- Job: join a hollow motor, its strain wave gear and the robot's base on one axis.
- Datum: the gear's back face, z = 0, positive toward the output.
- Gear: outer ring 110 mm, 24 high; twelve M4 screws on a 102 circle from 0°; 3.1 dowel hole at 15°; O-ring of 66 bore in its back face.
- Motor housing: front face at z −8, bore 76, threads and dowel hole in line with the gear's.
- Front bearing: 42 outside, z −12 to −5, bonded. A 35 × 4 shaft seal lies between it and the gear.
- Base: 136 mm seat at z 19 over a 118 bore; twelve M4 threads on a 127 circle from 15°; 5.03 pin holes at 90° and 180°.
- Loads: 170 Nm torque, about 220 Nm tilting, 270 N pull. M4 screws are drawn to 4.5 kN.
- It must conduct the earth and keep grease in. 500 a year.

A strain wave gear runs well only if motor and gear are concentric, so this piece is a turned cup with a seat for each neighbour. It's bare 6061-T6, which also carries the earth.

The gear's outer ring sits in a bore of 110.01 mm. Only the first 10 mm is that fine; above it the bore opens to 111 mm, so the gear slides in easily. The cup is 117 mm outside and clears the 118 mm bore. Its floor is 8 mm thick, with a flat face for the O-ring. A 76.03 mm spigot presses into the motor housing and holds the bearing seat of 42.02 mm, which leaves room for a bond.

The flange is 136 mm across and 6 mm thick. Its screws hold 12 × 4500 × 0.15 × 0.0635 = 514 Nm by friction of 0.15, against 170 Nm. Tilting adds 4 × 220 / (12 × 0.127) = 580 N to the worst screw, well under its preload.

The part in CadQuery (millimetres):

```python
"""Gear carrier 25."""

import cadquery as cq

CLEAR = {4: 4.5}  # ISO 273 medium
BEARINGS = {"6806": (30, 33.8, 42, 7), "6805": (25, 28.8, 37, 7)}  # with non-contact seals: bore, inner ring, outside, width
SLIP = 0.06
TIGHT = 0.03
LEAD_IN = 0.5
CENTRED = 0.01  # play of the fine-bored seat that centres a gear in its carrier
PIN_GRIP = 0.02

BEARING_W = BEARINGS["6805"][3]
BONDED = 0.02
CARRIER_SEAL_D = 35
SEAL_W = 4
CARRIER_FLOOR, CARRIER_SPIGOT, CARRIER_FLANGE = 8, 13, 6
GEAR_SEAT_H = 10
FRONT_BEARING = -SEAL_W - 1 - BEARING_W
PIN_ANGLE, FLANGE_PINS = 15, (90, 180)  # the dowels on a gear's two bolt circles, and those of a drive's flange

# z runs toward the output, from the gear's back face
gear_d = 110
gear_circle = 102
screw = 4
screws = 12
stator_d = 76
flange_d = 136
flange_circle = 127
flange_z = 19
flange_screw = 4
flange_pin = 5
cup_d = gear_d + 7
top = flange_z + CARRIER_FLANGE


def carrier_section():
    """Half sections are lists of (diameter, z), with a chamfer as the third number."""
    gear, spigot, seat = gear_d + CENTRED, stator_d + TIGHT, BEARINGS["6806"][2] + BONDED
    return [
        (CARRIER_SEAL_D, 0, LEAD_IN),
        (gear, 0),
        (gear, GEAR_SEAT_H),
        (gear_d + 1, GEAR_SEAT_H + 1.5),
        (gear_d + 1, top, LEAD_IN),
        (flange_d - SLIP, top, LEAD_IN),
        (flange_d - SLIP, flange_z, LEAD_IN),
        (cup_d, flange_z),
        (cup_d, -CARRIER_FLOOR, 1),
        (spigot, -CARRIER_FLOOR),
        (spigot, -CARRIER_SPIGOT, LEAD_IN),
        (seat, -CARRIER_SPIGOT, LEAD_IN),
        (seat, FRONT_BEARING + BEARING_W),
        (CARRIER_SEAL_D, FRONT_BEARING + BEARING_W),
    ]


def corners(section):
    """The corners (radius, z) of a half section, with its chamfers cut."""
    points, out = [cq.Vector(p[0] / 2, p[1]) for p in section], []
    for k, (here, given) in enumerate(zip(points, section)):
        near = [points[k - 1], points[(k + 1) % len(points)]]
        out += [here + (p - here).normalized() * given[2] for p in near] if len(given) > 2 else [here]
    return [(p.x, p.y) for p in out]


carrier = (
    cq.Workplane("XZ")
    .polyline(corners(carrier_section()))
    .close()
    .revolve(360, (0, 0), (0, 1))
)

# For the gear's screws and dowel
carrier = (
    carrier.copyWorkplane(cq.Workplane("XY"))
    .polarArray(gear_circle / 2, 0, 360, screws)
    .hole(CLEAR[screw])
    .polarArray(gear_circle / 2, PIN_ANGLE, 360, 1)
    .hole(3 - PIN_GRIP)
)

# and for the flange's
carrier = (
    carrier.copyWorkplane(cq.Workplane("XY", origin=(0, 0, top)))
    .polarArray(flange_circle / 2, 180 / screws, 360, screws)
    .hole(CLEAR[flange_screw])
    .polarArray(flange_circle / 2, FLANGE_PINS[0], FLANGE_PINS[1] - FLANGE_PINS[0], 2)
    .hole(flange_pin - PIN_GRIP)
)

result = carrier
```
